I need the bottom member for each side of a small open frame on a tabletop exhibit, two a year. It lies flat on a plywood deck.

Measure from its front end. Flat brackets bolt to its inner side face with M3 at 13 and 23 mm and again at 278 and 288 mm, all on the face's middle line. They carry two sloping legs. Two clamps hook over the top at 39 and 250 mm, each with a rib 2.6 mm wide and 1.2 mm deep that must find a groove along the top's middle. The clamps' hooks bear on the top, 10 mm above the deck.

At setup the whole frame is pushed lengthwise under the loose clamps until a switch trips, so nothing may catch. A slap on the exhibit's arm puts a tilting moment of 3.5 N m on each side. It is used indoors, and visitors see it.

Everything that fastens to this piece sits on a middle line of a face, and the clamps need a continuous groove. A 10 x 10 mm bar with a T-slot in each face gives both without any drilling.

It is 6063-T6, sawn to 300 mm and anodised. That leaves 12 to 13 mm of bar beyond the outer bolts. The slot's mouth is 3.2 mm, so it guides the 2.6 mm rib and lets the frame slide. Inside it is 5.7 mm wide under 1 mm lips, for square-headed M3 bolts that can't turn while their nuts are tightened.

Strength isn't in question. 3.5 N m over the 265 mm between the bolt pairs lifts one end with 13 N. It acts at most 33 mm from the clamp, and 440 N mm on a section of about 100 mm³ is 4 MPa.

The part in CadQuery (millimetres):

```python
"""Rail, drawn standing on its front end: z runs from there to its rear."""

import cadquery as cq

BAR, BAR_R, BAR_BORE = 10, 0.6, 2.5
SLOT_MOUTH, SLOT_LIP, SLOT_W, SLOT_SIDE, SLOT_DEPTH = 3.2, 1, 5.7, 0.4, 2.5
RAIL_L = 300

length = RAIL_L

under_lip, floor = BAR / 2 - SLOT_LIP, BAR / 2 - SLOT_DEPTH
half = [(BAR / 2, SLOT_MOUTH / 2), (under_lip, SLOT_MOUTH / 2), (under_lip, SLOT_W / 2), (under_lip - SLOT_SIDE, SLOT_W / 2),
        (floor, SLOT_W / 2 - (under_lip - SLOT_SIDE - floor))]
slot = cq.Workplane("XY").polyline(half + [(x, -y) for x, y in half[::-1]]).close().extrude(length)

part = (
    cq.Workplane("XY")
    .rect(BAR, BAR)
    .extrude(length)
    .edges("|Z")
    .fillet(BAR_R)
    .faces(">Z")
    .workplane(origin=(0, 0, length))
    .hole(BAR_BORE)
)
for angle in (0, 90, 180, 270):
    part = part.cut(slot.rotate((0, 0, 0), (0, 0, 1), angle))

result = part
```
